Between knee and foot goes a standard 30 mm prosthetic tube. At the top it stands on the floor of a 30.05 mm clamp bore, 60 mm deep. At the bottom it rests on the foot adapter's shoulder, whose 30 mm long plug will be turned to your bore and bonded into it. From floor to shoulder is 197 mm for the middle wearer, and other wearers need up to 20 mm more or less.

To find the right length, the fitter may draw the tube up to 20 mm out of the clamp, and must be able to see when that limit is reached. The worst load is 1000 N upward, 97 mm ahead of the tube's axis. Mass matters. We'll fit two a year.

A load of 1000 N at 97 mm bends the tube with 97 N m. With a 2 mm wall the section modulus is 1155 mm³, so bending gives 84 MPa and compression adds 6. That is modest for drawn 7075-T6, and the tube weighs about 97 g.

It needs no more than sawing to 197 mm, drilling and anodising, and other wearers simply get another cut. A tube that is shortened at the top after drilling also needs a new hole, 40 mm from the new end: with 20 mm sawn off, the old one would appear only after 40 mm, with just 20 mm of tube left in the clamp.

The one feature is a 2 mm hole through one wall, 40 mm from the top end. With the tube seated it is hidden 20 mm inside the clamp, and it appears at the clamp's mouth when the tube has been drawn out by its limit. It is on the side of the leg, where fore-and-aft bending leaves the wall nearly unstressed.

The model, in FreeCAD:

```python
"""Pylon."""

import FreeCAD as App
import Part
from FreeCAD import Vector

KNEE_Z = 448
SHANK_TOP, SHANK_T = -151, 10
SHANK_BOTTOM = SHANK_TOP - SHANK_T
COLLAR_L = 52
PYLON_D = 30
PYLON_WALL = 2
PYLON_IN = 60  # the tube is sawn to the wearer, for 480 to 520 over all, and stands on the floor of the clamp's bore
LENGTH_SET, WITNESS_D = 20, 2  # it may be drawn out so far to find that length; a hole in it then comes out of the clamp
SOLE, FOOT_H = -KNEE_Z, 98
PYLON_L = SHANK_BOTTOM - COLLAR_L + PYLON_IN - SOLE - FOOT_H

WITNESS_Z = PYLON_L - PYLON_IN + LENGTH_SET

pylon = Part.makeCylinder(PYLON_D / 2, PYLON_L)
pylon = pylon.cut(Part.makeCylinder(PYLON_D / 2 - PYLON_WALL, PYLON_L))
pylon = pylon.cut(Part.makeCylinder(WITNESS_D / 2, PYLON_D, Vector(0, 0, WITNESS_Z), Vector(0, 1, 0)))

result = pylon
Part.show(result)
```
